A robot's cables rise through its swinging turret and part here for motors, arm and feeder. Origin: turning axis at floor level, x rearward, z up, mm.
- Turret seats at z166: M6 at (−30,130), (92,124), (148,40). They are spot faces, 28 across, with two more round the sleeves below, 52 and 42 across; the table round them reaches z170.5.
- Cables enter from below in sleeves, 40 diameter at (95,85) and 30 at (63,109). The sleeves' collars, 2 wider all round, must be held down.
- A flat lid on top, at z264, carries a hose gland at (−36,129), a 34 grommet at (138,48) and an 18 one at (0,132).
- A 16 welding cable leaves level at z204, along the line (201,100) to (102,180). Outside it is clamped by two M5, 36 apart, at 45°, centred on x−22, z232, on a face at y162.
- Keep outside the motor tower, radius 92, and the turret's rear boss, which fills the side y<0 out to radius 154 and up to z214. On that boss a transport eye, its ring 54 across, turns about (132,−46). A fixed stop, its top at z166.5, passes beneath from radius 177.
- The branches must be reachable with the lid on.

Dust and spatter. 300 yearly.

The plan has to bend round the tower, reach under three lid openings and give a 16 mm welding line room to turn. That makes an angled box reaching back to x 256, about 6 mm clear of the tower. Folded sheet would need many welds and separate bosses, so I sand cast it in A356 round one hanging core.

Its underside is at z 172, 5.5 mm over the passing stop. Only local feet go down to the turret at z 166. Two of these ring the cable entries and trap the sleeve collars. The floor is 6 mm thick and the walls are 5 at the rim. Eight bosses take M5 lid screws.

One side is milled flat at y 162. It carries the clamp's threads and a 52 × 26 window to the branches, with four M4 for its cover. The cable leaves at a slant, so its opening is a 56 × 22 slot for an oval grommet.

The model, in CadQuery:

```python
"""Junction box."""

import math
import cadquery as cq

DRAFT = math.tan(math.radians(1.5))
PITCH = {5: 0.8}  # ISO 261
TAP_DRILL = {5: 4.2}
CLEARANCE = {6: 6.6}  # ISO 273


def polar(radius, angle, centre=(0, 0)):
    return (centre[0] + radius * math.cos(math.radians(angle)), centre[1] + radius * math.sin(math.radians(angle)))


def corners(points):
    """An anticlockwise polygon (u, v, corner radius) as the circles that it runs round; hollow corners get a negative radius."""
    circles = []
    for before, (u, v, r), after in zip(points[-1:] + points, points, points[1:] + points[:1]):
        corner = cq.Vector(u, v)
        a = (cq.Vector(*before[:2]) - corner).normalized()
        b = (cq.Vector(*after[:2]) - corner).normalized()
        centre = corner + (a + b) * (r / abs(a.cross(b).z))
        circles.append((centre.x, centre.y, math.copysign(r, b.cross(a).z)))
    return circles


def oblong(u0, u1, v0, v1, r):
    return corners([(u0, v0, r), (u1, v0, r), (u1, v1, r), (u0, v1, r)])


def arcs(circles, inset=0):
    """Start, middle and end of each arc of the outline that runs anticlockwise round the circles."""
    circles = [(u, v, r - inset) for u, v, r in circles]
    normals = []
    for (u0, v0, r0), (u1, v1, r1) in zip(circles, circles[1:] + circles[:1]):
        normals.append(math.degrees(math.atan2(v1 - v0, u1 - u0) - math.acos((r0 - r1) / math.hypot(u1 - u0, v1 - v0))))
    runs = []
    for (u, v, r), enter, leave in zip(circles, normals[-1:] + normals, normals):
        swept = (leave - enter) % 360 if r > 0 else -((enter - leave) % 360)
        runs.append([polar(r, enter + swept * share, (u, v)) for share in (0, 0.5, 1)])
    return runs


def outline(circles, level, inset=0):
    runs = arcs(circles, inset)
    wire = cq.Workplane("XY", origin=(0, 0, level)).moveTo(*runs[0][0]).threePointArc(*runs[0][1:])
    for start, middle, end in runs[1:]:
        wire = wire.lineTo(*start).threePointArc(middle, end)
    return wire.close().val()


def tapered(circles, levels):
    """The outline, lofted straight through (level, inset) pairs."""
    return cq.Workplane(obj=cq.Solid.makeLoft([outline(circles, level, inset) for level, inset in levels], True))


def turned(points, spot=(0, 0)):
    """A profile of (radius, level), revolved about the vertical axis through the spot."""
    return cq.Workplane("XZ", origin=(*spot, 0)).polyline(points).close().revolve(360, (0, 0, 0), (0, 1, 0))


BOX_SEAT = 166  # of the junction box's feet
BOX_SPOTS = [(-30, 130), (92, 124), (148, 40)]
POWER_WAY = ((95, 85), 40)
SIGNAL_WAY = ((63, 109), 30)
HARNESS_WAYS = (POWER_WAY, SIGNAL_WAY)
CLAMP_SPAN = 36

JUNCTION = corners([(-72, 98, 10), (40, 98, 12), (133, 6, 12), (162, 6, 5), (162, -38, 10), (256, -38, 10), (256, 60, 12), (176, 160, 12), (-72, 160, 10)])
JUNCTION_TOP = 264
JUNCTION_WALL = 5
JUNCTION_UNDER = 172
JUNCTION_FLOOR = JUNCTION_UNDER + 6
LID_SPOTS = [(-65, 153), (-65, 105), (55, 153), (172, 153), (249, 57), (249, -31), (169, -31), (93, 55)]
WALL_CLAMP = (-22, 232)
WALL_CLAMP_FACE = 162
WALL_CLAMP_TURN = 45
HATCH_SPOT = (54, 237)  # to the branches of the harness
HATCH_BACK = 144
OUTLET_LEVEL = 204
OUTLET_WALL = (153.3, 158.4)

top = JUNCTION_TOP + 2

# outside
box = tapered(JUNCTION, [(JUNCTION_UNDER, DRAFT * (top - 1 - JUNCTION_UNDER)), (top - 1, 0)])
for spot, r in [(spot, 10) for spot in BOX_SPOTS] + [(spot, d / 2 + 3) for spot, d in HARNESS_WAYS]:  # feet
    box = box.union(turned([(0, BOX_SEAT - 2), (r, BOX_SEAT - 2), (r + 0.5, JUNCTION_UNDER + 1), (0, JUNCTION_UNDER + 1)], spot))
flat = [
    outline(oblong(WALL_CLAMP[0] - half, HATCH_SPOT[0] + 20 + half, 150, face, 3), z)
    for z, half, face in ((WALL_CLAMP[1] - 26, 22, WALL_CLAMP_FACE + 1.5), (top, 24, WALL_CLAMP_FACE + 3))
]
box = box.union(cq.Workplane(obj=cq.Solid.makeLoft(flat, True)))

# room inside, with the lid's screw bosses left standing
room = tapered(JUNCTION, [(JUNCTION_FLOOR, JUNCTION_WALL + 2.4), (top, JUNCTION_WALL)])
room = room.faces("<Z").edges().fillet(2)
for spot in LID_SPOTS:
    room = room.cut(turned([(0, BOX_SEAT), (7.5, BOX_SEAT), (7, top), (0, top)], spot))
box = box.cut(room)

# machined feet, rim and side flat
box = box.intersect(
    cq.Workplane("XY", origin=(-90, -50, BOX_SEAT)).box(360, WALL_CLAMP_FACE + 50, JUNCTION_TOP - BOX_SEAT, centered=False)
)

# hatch window and cable outlet
hatch = cq.Workplane("XZ", origin=(HATCH_SPOT[0], WALL_CLAMP_FACE, HATCH_SPOT[1]))
box = box.cut(hatch.rect(52, 26).extrude(WALL_CLAMP_FACE - HATCH_BACK).edges("|Y").fillet(7))
box = box.cut(
    cq.Workplane("XZ", origin=(130, OUTLET_WALL[1] + 1, OUTLET_LEVEL))  # the welding cable leaves at a slant
    .rect(56, 22)
    .extrude(OUTLET_WALL[1] - OUTLET_WALL[0] + 2)
    .edges("|Y")
    .fillet(10.9)
)

# screws and harness, through the feet
feet = cq.Workplane("XY", origin=(0, 0, BOX_SEAT))
box = box.cut(feet.pushPoints(BOX_SPOTS).circle(CLEARANCE[6] / 2).extrude(JUNCTION_FLOOR - BOX_SEAT))
for spot, d in HARNESS_WAYS:
    box = box.cut(cq.Workplane("XY", origin=(*spot, BOX_SEAT)).circle(d / 2).extrude(JUNCTION_FLOOR - BOX_SEAT + 1))

# tapped holes for the lid
core, bottom = TAP_DRILL[5] / 2, -9 - 3 * PITCH[5]
tapped = turned([(0, 1), (2.5, 1), (2.5, -9), (core, -9), (core, bottom), (0, bottom - 0.6 * core)])
for x, y in LID_SPOTS:
    box = box.cut(tapped.translate((x, y, JUNCTION_TOP)))

# tapped holes for the clamp and the hatch
box = box.cut(
    cq.Workplane("XZ", origin=(WALL_CLAMP[0], WALL_CLAMP_FACE, WALL_CLAMP[1]))
    .polarArray(CLAMP_SPAN / 2, WALL_CLAMP_TURN, 360, 2)
    .circle(2.5)
    .extrude(9)
)
box = box.cut(
    cq.Workplane("XZ", origin=(HATCH_SPOT[0], WALL_CLAMP_FACE, HATCH_SPOT[1]))
    .rarray(68, 30, 2, 2)
    .circle(2)
    .extrude(9)
)

result = box
```
